- Joins the two arms of a lifting carriage, and takes the pull of two chains.
- Datum: the midpoint between the arms.
- Arms: 3 mm steel plates on edge, inner faces 203.5 out and outer faces 206.5 out. Each has a notch in its front edge, 80.4 high and 3 deep.
- Loom duct: a steel tube, 10 wide and 20 high, welded to the outside of the left arm and to the plate's left end, from 26.5 to 46.5 above the middle.
- Chain anchors bolt to the rear face. Each has two M5 screws, 143 out and 9 above and below the middle.
- Chain pull: 68 N on each side, 17.5 behind the rear face.
- The hand may pull at one end of a 276 mm handle, with up to 200 N.
- Room: 3 mm to the column in front; the screws can only be reached from behind.
- Warm, slightly greasy air.
- 1,500 a year.

Its main task is to keep the arms level with each other when the hand pulls off centre. With 200 N at 138 mm from the middle, one arm gets 167 N and the other 33. The 67 N above the even share, at 205 mm, bends the plate in its own plane with 13.7 N·m. On 3 x 80²/6 = 3,200 mm³ that is only 4 MPa, so an 80 mm height makes it stiff as well as strong.

It is a plain rectangle, 413 x 80 x 3, laser cut from mild steel like plates that weld easily together. The length reaches the arms' outer faces, so the ends fill the notches, locate themselves, and can be welded from outside. On the left, this seam stops below the loom duct, which covers the top 13.5 mm of the end and has to lie flat on it.

Four holes of 6.4 take pressed-in M5 nuts, because no spanner gets to the front side. Zinc plating follows the welding, so that the seams are covered too.

The part in OpenSCAD (millimetres):

```openscad
// Cross plate, drawn lying on its rear face: the origin is the middle of that face, y points up and z to the front.

$fn = 96;

plate = 3;
clinch_m5 = 6.4;
chain_x = 164;
anchor_screw_x = 21;
anchor_screw_pitch = 18;
cross_h = 80;
arm_x = 205;
arm_out = arm_x + plate / 2;

eps = 0.01;

difference() {
    translate([-arm_out, -cross_h / 2, 0])
        cube([2 * arm_out, cross_h, plate]);

    for (x = [-1, 1] * (chain_x - anchor_screw_x), y = [-1, 1] * anchor_screw_pitch / 2)
        translate([x, y, -eps])
            cylinder(d = clinch_m5, h = plate + 2 * eps);
}
```
